A steering joint needs the stud that links its socket to the steering arm. Measure heights from the ball's centre.

- Socket: a 36 mm spherical seat above the equator and a 35.96 mm one below, which sits in a cup with a 12 mm grease hole at the bottom. Running clearance in the upper seat is 0.08 mm.
- Throat: a ring of 3.96 mm section radius, centred 19.27 mm from the axis at +10.54. The stud must tilt 20° every way before touching it, and turn freely.
- Arm: eye with a 1:8 taper, 23 mm at its lower face at +24.1, 19 to 20 mm thick. A 2.5 mm rubber collar grips the stud just below it.
- Nut: slotted, 3/4-16 UNF, 16.9 mm high with slots 7.2 deep, bearing on the arm and locked by a pin of up to 4 mm.
- Loads at the ball: 15 kN sideways at peak, 8 kN reversing for life with 190 MPa allowed; 10 kN out, 5 kN in.
- Greased; 50,000 a year.

The ball must be hard and the neck tough, so I use 16MnCr5 with a case on the ball alone. The blank is cold headed and its thread rolled. Ball, neck and taper are turned and then ground.

Bending sets the thickness. At 8 kN the 23 mm section under the arm sees 161 MPa and the 21 mm neck 145 MPa. A 19 mm neck would reach 206 MPa. A 4 mm radius joins neck and ball, and nests in the throat at 20°.

The ball is 35.92 mm, with a flat 16 mm below its centre that leaves room for grease over the cup's hole. The taper starts at 23.5 mm, 4 mm below the arm, so the rubber collar has something to grip. It ends at +40.6, inside the eye, so the nut bears on the arm and not on the taper's shoulder.

The 4 mm pin hole is at +56. The nut's slots cover it with either eye thickness. Both its mouths are countersunk.

CAD program (FreeCAD, mm):

```python
"""Ball stud."""

import FreeCAD as App
import Part
from FreeCAD import Vector
from math import cos, radians, sin, sqrt, tan

INCH = 25.4
SEAT_D = 36
BALL_D, BALL_FLAT = SEAT_D - 0.08, -16
NECK_D, NECK_R, NECK_ANGLE = 21, 4, 25
TAPER_D, TAPER_L, TAPER = 23.5, 20.5, 1 / 8  # 1:8 taper; a steering arm's eye of 23, 19 to 20 thick, seats with its lower face 24.1 above the ball's centre
STUD_D, STUD_PITCH = 0.75 * INCH, INCH / 16  # 3/4-16 UNF-2A
STUD_BLANK_D = 17.95  # the class's pitch diameter, where the rolled thread ends
STUD_TIP, STUD_CHAMFER = 64.5, 1.4
PIN_Z = 56
PIN_HOLE_D, PIN_SINK_D = 4, 6  # also takes the ISO 1234 size 4 or 5/32 pin of a refit
NECK_X = NECK_D / 2 + NECK_R  # centre of the neck's radius
NECK_Z = sqrt((BALL_D / 2 + NECK_R) ** 2 - NECK_X**2)
NECK_FOOT = Vector(NECK_X, 0, NECK_Z) * (BALL_D / (BALL_D + 2 * NECK_R))
NECK_TOP = Vector(NECK_X - NECK_R * cos(radians(NECK_ANGLE)), 0, NECK_Z + NECK_R * sin(radians(NECK_ANGLE)))
TAPER_Z = NECK_TOP.z + (TAPER_D / 2 - NECK_TOP.x) / tan(radians(NECK_ANGLE))
TAPER_END, TAPER_END_D = TAPER_Z + TAPER_L, TAPER_D - TAPER * TAPER_L
STUD_THREAD_Z = TAPER_END + STUD_PITCH

ball_foot = Vector(sqrt(BALL_D**2 / 4 - BALL_FLAT**2), 0, BALL_FLAT)
ball = Part.Arc(ball_foot, Vector(BALL_D / 2, 0, 0), NECK_FOOT).toShape()
neck = Part.Arc(NECK_FOOT, Vector(NECK_D / 2, 0, NECK_Z), NECK_TOP).toShape()
shank = Part.makePolygon([
    NECK_TOP,
    Vector(TAPER_D / 2, 0, TAPER_Z),
    Vector(TAPER_END_D / 2, 0, TAPER_END),
    Vector(STUD_BLANK_D / 2, 0, TAPER_END + STUD_PITCH / 2),
    Vector(STUD_BLANK_D / 2, 0, STUD_THREAD_Z),
    Vector(STUD_D / 2, 0, STUD_THREAD_Z),
    Vector(STUD_D / 2, 0, STUD_TIP - STUD_CHAMFER),
    Vector(STUD_D / 2 - STUD_CHAMFER, 0, STUD_TIP),
    Vector(0, 0, STUD_TIP),
    Vector(0, 0, BALL_FLAT),
    ball_foot,
])
profile = Part.Face(Part.Wire([ball, neck] + shank.Edges))
stud = profile.revolve(Vector(0, 0, 0), Vector(0, 0, 1), 360)

stud = stud.cut(Part.makeCylinder(PIN_HOLE_D / 2, 2 * STUD_D, Vector(0, -STUD_D, PIN_Z), Vector(0, 1, 0)))
for side in (-1, 1):
    # 90 degree countersink, PIN_SINK_D wide at STUD_D / 2 and carried on outwards
    start = Vector(0, side * (STUD_D + PIN_SINK_D) / 2, PIN_Z)
    stud = stud.cut(Part.makeCone(PIN_SINK_D, 0, PIN_SINK_D, start, Vector(0, -side, 0)))

result = stud
Part.show(result)
```
